- Leads a 5 mm cable through the middle of a robot arm's joint, and turns the hub of a flat-cable unit at the far side.
- Datum: the outer end of the arm flange's bore. The bore is 15.04 mm wide and 20 mm long, and the tube turns with this flange through 180°.
- Between flange and hub, a hollow motor-driven shaft with a 15.5 mm bore spins around the tube at up to 370 rpm.
- Hub: socket 15.4 mm wide; mouth at 127.5 mm, floor at 131 mm. One lug, 3 mm wide, rises 2.5 mm from the floor at the socket's wall. The hub must feel no side load.
- The cable is threaded with its contacts already crimped on. Air also passes through the joint.
- Load: only the hub's light drag.
- 60 a year.

Running 0.25 mm inside a spinning shaft, this tube has to be straight and round as bought. Precision tube of stainless 304, 15 × 12 mm, is both, and needs only sawing and one notch. It is ordered with its outside ground to h9, at most 0.043 mm under size: plain drawn tube may be 0.1 mm over, and wouldn't enter the flange. The 1.5 mm wall leaves a 12 mm bore, wide enough for the 5 mm cable with its crimped contacts.

The outside fits the flange's bore with 0.04 to 0.08 mm of play, enough for a film of retaining compound along 20 mm. Even 0.04 mm would let the far end set 0.24 mm off the axis, against the hub's socket and almost against the shaft. So a jig on the flange holds that end within 0.1 mm of the bore's axis until the compound has cured. The tube is 130.5 mm long. It enters the hub's socket by 3 mm and stops 0.5 mm short of the floor, so it can't push the hub.

A notch 3.15 mm wide and 2.5 mm deep takes the lug. With 0.4 mm of play around the tube, 0.2 mm a side, the hub of a tube centred like this is turned but not pushed sideways. The edges that the cable passes are brushed round, since a sawn edge would cut its jacket.

CAD program (OpenSCAD, mm):

```openscad
// Shoulder tube. The brief's datum, the outer end of the flange's bore, lies at z = 3, and the hub is toward -z.

$fn = 96;

eps = 0.01;

LARGE_SEAT = 10;
PILOT_HIGH = 3;
TUBE = [15, 12];  // the cable tube, across and bore
CLOCK_MOUTH = 1.5;
LONG_HEX_POST = 25;
TUBE_ENTRY = 3;
TUBE_NOTCH = 2.5;
TUBE_LUG = 3;
NOTCH_PLAY = 0.15;
BODY_FAR = -50;
BODY_NEAR = 38;
SHOULDER_FACE = BODY_NEAR + LARGE_SEAT;

CLOCK_SEAT = BODY_FAR - LONG_HEX_POST - SHOULDER_FACE;
TUBE_ROOT = PILOT_HIGH;
TUBE_END = CLOCK_SEAT - CLOCK_MOUTH - TUBE_ENTRY;


module sleeve(outer, bore, start, end) {
    translate([0, 0, start])
        difference() {
            cylinder(h = end - start, d = outer);
            translate([0, 0, -eps])
                cylinder(h = end - start + 2 * eps, d = bore);
        }
}


module notched_tube(tube, root, end) {
    wide = TUBE_LUG + NOTCH_PLAY;
    difference() {
        sleeve(tube[0], tube[1], min(root, end), max(root, end));
        translate([0, -wide / 2, end - TUBE_NOTCH])
            cube([tube[0], wide, 2 * TUBE_NOTCH]);
    }
}


// The leads lie still in it, inside the turning shaft. Its free end turns the clock spring's hub.
notched_tube(TUBE, TUBE_ROOT, TUBE_END);
```
